- Holds an ellipsometer's source optics on one beam. Origin: beam meets pivot axis; z toward laser, y rearward.
- Pivot disc, y63: M8 central, Ø5 dowels x±28.
- Laser mount, z25: M4 on R32 at 30°/150°/270°. Under it a 12×3 shutter slides 8 along x; pin x−14, detent x−31.
- Nose, z−25: M3 on R25, same angles; Ø3 dowels x±25. Beneath it a lid, 74×87×2.5, centred y10.5; M2.5 at (±15,48.5).
- Seat z−9.5: polarizer Ø15×13, M2.5 at y±10.5; 40 mm rail at (−6.5,32), M2 30 apart; Ø3 stops (−20,19.5), (9.8,19.5). The rail's slide sweeps x−17…33, y−13…41.
- Solenoid drive, x40, as (y,z): M4 (21,10), (38,10); Ø3 dowels (29.5,16), (48,3); Ø5.5 plunger (32,−12.5).
- Light monitor: Ø10×57 barrel from y−53, z9.5; M3 x±10.5.
- Hand: 150 N across the beam at z240.
- 30 yearly.

Laser, shutter, monitor, polarizer and wave plate must share one axis, so a single solid block carries them all. At thirty a year it is milled from aluminium 6061-T6, from five sides, and black anodised against stray light.

A pocket from the nose side, 15.5 mm deep, takes polarizer and slide under the lid. The shutter runs in a 3 mm groove that the laser mount closes.

The monitor's Ø10 bore crosses the beam between shutter and polarizer. The polarizer's bore ends 0.8 mm short of it. The laser mount's M4 hole at 270° lies right over it, so these holes are flat-bottomed, 9.6 mm deep, and leave 0.9 mm; a normal drill point, 1 mm long, would break through.

A hand's 150 N at 240 mm loads the two Ø5 dowels, 56 mm apart, with 150 × 240/56 = 640 N each. At its hole's mouth each presses with up to 4 × 640/(5 × 9) = 57 MPa, far below yield.

The model, in build123d:

```python
"""Source block."""

import math
from build123d import *

PITCH = {2: 0.4, 2.5: 0.45, 3: 0.5, 4: 0.7, 5: 0.8, 6: 1, 8: 1.25}
DRILL_POINT = 0.3  # height of a 118 degree point, times the diameter
DOWEL_GRIP = 0.02  # a pressed dowel's hole is reamed so much under size
EDGE = 0.4
SIDES = (-1, 1)  # signs of x for points in pairs
BLOCK_W, BLOCK_T, BLOCK_FRONT, BLOCK_REAR = 80, 50, -53, 63
FACE = BLOCK_T / 2
ARM_DOWELS = [(side * 28, 0) for side in SIDES]
ARM_M = 8
ARM_THREAD = 19
ARM_DOWEL_IN = 9
SOURCE_SCREWS = (30, 150, 270)
MOUNT_SCREW_R = 32
MOUNT_THREAD, MOUNT_CORE = 8.2, 9.6  # depths in the block of the mount screws' threads and of their core holes
BEAM_HOLE, PIN_DEEP = 4, 6.5
SHUTTER_W = 12
SHUTTER_T = 3
SHUTTER_END = 12
SHUTTER_GRIP = -52
SHUTTER_PIN_X = -14
DETENT_X = -31
DETENT_WAY = (5, 34)  # from under the lid, for the screwdriver that sets the detent
SHUTTER_Z = FACE - SHUTTER_T
MONITOR_Z = 9.5
MONITOR_PITCH = 21
MONITOR_D = 10
MONITOR_L = 57
LID_W, LID_FRONT, LID_REAR, LID_T = 74, -33, 54, 2.5
LID_SCREWS = [(side * 15, 48.5) for side in SIDES]
POCKET = [(-18, -17), (18, -17), (18, 16), (35, 16), (35, 43), (-27, 43), (-27, 16), (-18, 16)]
FLOOR = -9.5
DRUM_D = 15
DRUM_SEAT = 13.2
DRUM_SCREW_R = 10.5
DRUM_CLAMPS = (90, 270)
RAIL_X = -6.5
RAIL_Y = 32
RAIL_PITCH = 15
CARRIAGE_H = 8
RAIL_SCREWS = [(RAIL_X + side * RAIL_PITCH, RAIL_Y) for side in SIDES]  # in the two holes that the carriage leaves open
STROKE = 10
SLIDE_T = 3
SLIDE_ARM = 14
STOP_PIN = (3, 20, 0.5)
STOP_DEEP = 10.5
BUFFER, BUFFER_GIVE = (STOP_PIN[0], 6, CARRIAGE_H + SLIDE_T), 0.2  # the slide rests on it with the plunger so far off its core
STOP_PINS = [(-STROKE - (SLIDE_ARM + BUFFER[1]) / 2, 19.5), ((SLIDE_ARM + BUFFER[1]) / 2 - BUFFER_GIVE, 19.5)]
PLUNGER_HOLE = 11
PLUNGER_WAY = 16
DRIVE_SCREWS, DRIVE_DOWELS = [(21, 10), (38, 10)], [(29.5, 16), (48, 3)]  # y, z
SOLENOID_Z = -12.5
SOURCE_NOSE_R = 25
DOWN = (Align.CENTER, Align.CENTER, Align.MAX)
TOP = Rot(0, 0, 0)
UNDER = Rot(180, 0, 0)
REAR = Rot(-90, 0, 0)
FRONT = Rot(90, 0, 0)
RIGHT = Rot(0, 90, 0)


def level(points, z, way=TOP):
    """Places at the points (x, y) on the level z."""
    return [Pos(x, y, z) * way for x, y in points]


def upright(points, y, way=REAR):
    """Places at the points (x, z) on the plane y."""
    return [Pos(x, y, z) * way for x, z in points]


def sideways(points, x):
    """Places at the points (y, z) on the plane x."""
    return [Pos(x, y, z) * RIGHT for y, z in points]


def circle(radius, angles):
    return [(radius * math.cos(math.radians(a)), radius * math.sin(math.radians(a))) for a in angles]


def pair(x, y=0):
    return [(side * x, y) for side in SIDES]


NOSE_DOWELS = pair(SOURCE_NOSE_R)
DRUM_SCREWS = circle(DRUM_SCREW_R, DRUM_CLAMPS)
SOURCE_THREADS = [
    (level(DRUM_SCREWS, FLOOR, UNDER), 2.5, 6.5), (level(RAIL_SCREWS, FLOOR, UNDER), 2, 5),
    (level(LID_SCREWS, LID_T - FACE, UNDER), 2.5, 6.5), (level(circle(SOURCE_NOSE_R, SOURCE_SCREWS), LID_T - FACE, UNDER), 3, 7),
    (upright(pair(MONITOR_PITCH / 2, MONITOR_Z), BLOCK_FRONT, FRONT), 3, 7), (sideways(DRIVE_SCREWS, BLOCK_W / 2), 4, 8),
]


def bore(d, depth):
    Cylinder(d / 2, depth, align=DOWN, mode=Mode.SUBTRACT)


def drill(d, depth):
    point = Solid.make_cone(d / 2, 0, DRILL_POINT * d, Plane((0, 0, -depth), z_dir=(0, 0, -1)))
    add(Solid.make_cylinder(d / 2, depth, Plane((0, 0, 0), z_dir=(0, 0, -1))).fuse(point), mode=Mode.SUBTRACT)


def tap(m, depth):
    """Blind thread; the core hole goes two pitches further."""
    bore(m, depth)
    drill(m - PITCH[m], depth + 2 * PITCH[m])


def tap_all(threads):
    for places, m, depth in threads:
        with Locations(places):
            tap(m, depth)


def arm_block():
    """The outside, and the holes for the disc."""
    with BuildPart() as block:
        with Locations((0, (BLOCK_FRONT + BLOCK_REAR) / 2)):
            Box(BLOCK_W, BLOCK_REAR - BLOCK_FRONT, BLOCK_T)
        chamfer(block.edges(), EDGE)
        with Locations(upright([(0, 0)], BLOCK_REAR)):
            tap(ARM_M, ARM_THREAD)
        with Locations(upright(ARM_DOWELS, BLOCK_REAR)):
            drill(5 - DOWEL_GRIP, ARM_DOWEL_IN + 1)
    return block.part


def lid_outline(play):
    with BuildSketch() as face, Locations((0, (LID_FRONT + LID_REAR) / 2)):
        RectangleRounded(LID_W - 2 * play, LID_REAR - LID_FRONT - 2 * play, 6)
    return face.sketch


def source_pocket():
    with BuildSketch(Plane.XY.offset(-FACE)) as pocket:
        Polygon(*POCKET, align=None)
        fillet(pocket.vertices(), 4.5)
    return pocket.sketch


def shutter_way():
    with BuildSketch(Plane.XY.offset(FACE)) as groove, Locations((SHUTTER_END + 4, 0)):
        RectangleRounded(SHUTTER_END - SHUTTER_GRIP, SHUTTER_W, 3.5, align=(Align.MAX, Align.CENTER))
    return groove.sketch


with BuildPart() as block:
    add(arm_block())
    Hole(BEAM_HOLE / 2)
    # Room for polarizer and compensator, under the lid
    extrude(Pos(0, 0, -FACE) * lid_outline(0), LID_T, mode=Mode.SUBTRACT)
    extrude(source_pocket(), FACE + FLOOR, mode=Mode.SUBTRACT)
    with Locations(Pos(0, 0, FLOOR) * UNDER):
        bore(DRUM_D, DRUM_SEAT)
    # Shutter way, detent, stop pins and the nose's dowels
    extrude(shutter_way(), -SHUTTER_T, mode=Mode.SUBTRACT)
    with Locations(Pos(DETENT_X, 0, LID_T - FACE) * UNDER):
        bore(4, BLOCK_T)
        drill(*DETENT_WAY)
    with Locations(level(NOSE_DOWELS, LID_T - FACE, UNDER) + [Pos(SHUTTER_PIN_X, 0, SHUTTER_Z)]):
        drill(3 - DOWEL_GRIP, PIN_DEEP)
    with Locations(level(STOP_PINS, FLOOR, UNDER)):
        drill(3 - DOWEL_GRIP, STOP_DEEP)
    # Monitor
    with Locations(upright([(0, MONITOR_Z)], BLOCK_FRONT, FRONT)):
        drill(MONITOR_D, MONITOR_L + 2)
    # Compensator drive
    with Locations(Pos(BLOCK_W / 2, RAIL_Y, SOLENOID_Z) * RIGHT):
        bore(PLUNGER_HOLE, PLUNGER_WAY)
    with Locations(sideways(DRIVE_DOWELS, BLOCK_W / 2)):
        drill(3 - DOWEL_GRIP, PIN_DEEP)
    # Laser mount: flat-bottomed core holes leave a wall over the monitor's bore
    with Locations(level(circle(MOUNT_SCREW_R, SOURCE_SCREWS), FACE)):
        bore(4, MOUNT_THREAD)
        bore(4 - PITCH[4], MOUNT_CORE)
    tap_all(SOURCE_THREADS)

result = block.part
```
